To strip used tips, a pipetting tool pushes a sleeve down along its tip tube. Users pull that sleeve off by hand to clean it. Datum: its upper rim, z 0, down negative.

- Push rod: Ø2.98, parallel to the axis at Y 18, ending at z -8.7. It has a Ø2.3 waist from -2.1 to -3.0 with 45° ramps.
- Inside: housing Ø20 to z -13.2, 17 mm hexagon to -18.2, Ø16.3 to -28.7; then a tube, Ø7 to -55 and Ø6 to -76, then a cone with a Ø5.3 bead at -82.7.
- The foot must pass that bead within 5.7 mm of travel, yet stay above -79 at rest.
- Neighbouring tips leave 5.25 mm of room round the axis for 30 mm above the foot.

The tip resists with 30 N. Removal should take 5 to 10 N. Steam at 121 °C. 1,000 a year.

Long, thin-walled and with an ear on one side, this is a moulded part. PP bears the steam and flexes well enough for a snap.

The outside follows the parts within in four steps, from Ø23.2 at the rim to Ø8.6 at the foot, each tapered so that the core and cavity release. Walls are 1 mm, and 0.8 on the slim end. That end is 34 mm long and at most Ø9.35, so it clears the neighbours.

The foot stands at -78.2 and passes the bead after 4.5 mm. A lip there narrows the bore to Ø6, so it meets the tip's whole rim and still slips over the bead. On its flat ring, 30 N is about 1.8 MPa.

The ear has a Ø3.1 socket, 8.7 deep, whose floor takes the rod's push. A finger inside it clicks into the waist, with ramps both ways, so the sleeve pulls off. A window under the finger's nib lets the mould form it without a side slide.

The model, in build123d:

```python
"""Ejector sleeve."""

from math import radians, tan
from build123d import *

ROD_Y = 18
WAIST_D = 2.3
WAIST_FOOT = 3
WAIST_ANGLE = 45
SLEEVE_L = 78.2
WALL = 1
SLEEVE_STEPS = [(23.2, 22.7, 0, 19.6), (20.1, 19.85, 20.9, 30.2), (12.7, 11.3, 30.7, 42.8), (9.35, 8.6, 44.1, SLEEVE_L)]
SLEEVE_ROUNDS = [(2.4, 0.5), (2.8, 0.5), (2.4, 0.5)]  # outer and inner corner of each shoulder
SEAM_AT, SEAM_STEP, FOOT_R = 27.4, 0.1, 0.5  # the mould's seam above the second shoulder, and the foot's round edge
SLIM_WALL, FOOT_BORE, FOOT_LIP = 0.8, 6, 1  # a lip in the foot meets the whole rim of the tip
EAR_D, EAR_H, EAR_BRIM_D, EAR_BRIM_T, EAR_DRAFT = 7, 10, 9, 1.3, 1
EAR_HOLE, EAR_DEPTH = 3.1, 8.7
CORING_Y, CORING_W, CORING_L = 14.4, 5.2, 5.4  # it opens the socket's inner side, but leaves two lips round the rod
FINGER_W, FINGER_ROOT, FINGER_TIP, FINGER_TOP = 2.8, 2, 1.2, 1.2
NIB_W, NIB_H, NIB_L = 1.4, 1, 0.5  # a window under the nib lets the mould form it


def section(corners):
    """Half section of a round piece through (radius, height) corners; a third number rounds that corner."""
    with BuildSketch() as half:
        with BuildLine():
            Polyline(*[corner[:2] for corner in corners], close=True)
        make_face()
        for r, z, *radius in corners:
            if radius:
                fillet(half.vertices().sort_by_distance((r, z, 0))[0], radius[0])
    return Plane.XZ * half.sketch


def solid_section(outline):
    """The outline, closed along the axis."""
    return section([(0, outline[0][1]), *outline, (0, outline[-1][1])])


def sleeve_steps(wall):
    """Two corners for each step, this far under the outside."""
    corners = []
    for step, (top_d, foot_d, top, foot) in enumerate(SLEEVE_STEPS):
        lift_top, lift_foot = [wall * (0.4, 1, 0.4)[k] if 0 <= k < len(SLEEVE_ROUNDS) else 0 for k in (step - 1, step)]  # keeps the shoulders' wall even
        corners.append((top_d / 2 - wall, lift_top - top, *([SLEEVE_ROUNDS[step - 1][1] + wall / 2] if step else [])))
        corners.append((foot_d / 2 - wall, lift_foot - foot, SLEEVE_ROUNDS[step][0] - wall if step < len(SLEEVE_ROUNDS) else FOOT_R))
    return corners


def sleeve_outline():
    corners = sleeve_steps(0)
    r, z, radius = corners[3]
    seam = [(r + 0.025, -SEAM_AT), (r + 0.025 - SEAM_STEP, -SEAM_AT), (r - SEAM_STEP, z, radius)]
    return [*corners[:3], *seam, *corners[4:]]


def sleeve_room():
    slim_top, (slim_foot, *_) = sleeve_steps(SLIM_WALL)[-2:]
    lip = FOOT_LIP - SLEEVE_L
    return [*sleeve_steps(WALL)[:-2], slim_top, (slim_foot, lip + 0.5), (FOOT_BORE / 2, lip), (FOOT_BORE / 2, -SLEEVE_L)]


def nib_profile():
    """(y, z) of the nib, which lies on the lower ramp of the rod's waist."""
    crest, ramp = ROD_Y - WAIST_D / 2, NIB_H / tan(radians(WAIST_ANGLE))
    return [(crest - NIB_H, -WAIST_FOOT - ramp), (crest, -WAIST_FOOT), (crest, NIB_L - WAIST_FOOT), (crest - NIB_H, NIB_L - WAIST_FOOT + ramp)]


def nib_window():
    """The room under the nib, open through the ear's floor."""
    (back, low), (crest, high), *_ = nib_profile()
    with BuildPart() as window:
        with BuildSketch(Plane.XY.offset(high)):
            with Locations((0, crest - NIB_H / 2)):
                Rectangle(NIB_W, NIB_H)
        extrude(amount=-EAR_H - high, taper=-EAR_DRAFT)
        split(bisect_by=Plane((0, crest, high), (1, 0, 0), (0, low - high, crest - back)), keep=Keep.BOTTOM)
    return window.part


def snap_finger():
    face, lean = ROD_Y - WAIST_D / 2 - NIB_H, (EAR_DEPTH - FINGER_TOP) * tan(radians(EAR_DRAFT))
    with BuildPart() as finger:
        with BuildSketch(Plane.XY.offset(-EAR_DEPTH)):
            with Locations((0, face + lean)):
                Rectangle(FINGER_W, FINGER_ROOT, align=(Align.CENTER, Align.MAX))
        with BuildSketch(Plane.XY.offset(-FINGER_TOP)):
            with Locations((0, face)):
                Rectangle(FINGER_W - 2 * lean, FINGER_TIP, align=(Align.CENTER, Align.MAX))
        loft()
        with BuildSketch(Plane.YZ):
            Polygon(*nib_profile(), align=None)
        extrude(amount=NIB_W / 2, both=True)
    return finger.part


rim = SLEEVE_STEPS[0][0] / 2 - 0.1
lean = (rim - EAR_BRIM_D / 2) / ROD_Y  # sine of the slope of the brim's straight sides
across = (1 - lean**2) ** 0.5
with BuildPart() as sleeve:
    revolve(solid_section(sleeve_outline()), Axis.Z)
    with BuildSketch():
        with Locations((0, ROD_Y)):
            Circle(EAR_BRIM_D / 2)
        side = [(rim * across, rim * lean), (EAR_BRIM_D / 2 * across, ROD_Y + EAR_BRIM_D / 2 * lean)]
        Polygon(*side, *[(-x, y) for x, y in side[::-1]], align=None)
    extrude(amount=-EAR_BRIM_T)
    with BuildSketch():
        with Locations((0, ROD_Y / 2)):
            SlotCenterToCenter(ROD_Y, EAR_D + 0.2, rotation=90)
    extrude(amount=-EAR_H, taper=EAR_DRAFT)
    fillet(sleeve.faces().filter_by(Plane.XY).sort_by_distance((0, ROD_Y, -EAR_H))[0].edges().filter_by(lambda e: e.center().Y > rim + 0.3), 0.6)
    revolve(solid_section(sleeve_room()), Axis.Z, mode=Mode.SUBTRACT)
    with BuildSketch():
        with Locations((0, CORING_Y)):
            RectangleRounded(CORING_W, CORING_L, 0.8)
    extrude(amount=-EAR_DEPTH, taper=EAR_DRAFT, mode=Mode.SUBTRACT)
    socket = [(EAR_HOLE / 2 + 0.4, 0), (EAR_HOLE / 2, -0.6), (EAR_HOLE / 2, -EAR_DEPTH)]
    revolve(Pos(0, ROD_Y) * solid_section(socket), Axis((0, ROD_Y, 0), (0, 0, 1)), mode=Mode.SUBTRACT)
    add(snap_finger())
    add(nib_window(), mode=Mode.SUBTRACT)

result = sleeve.part
```
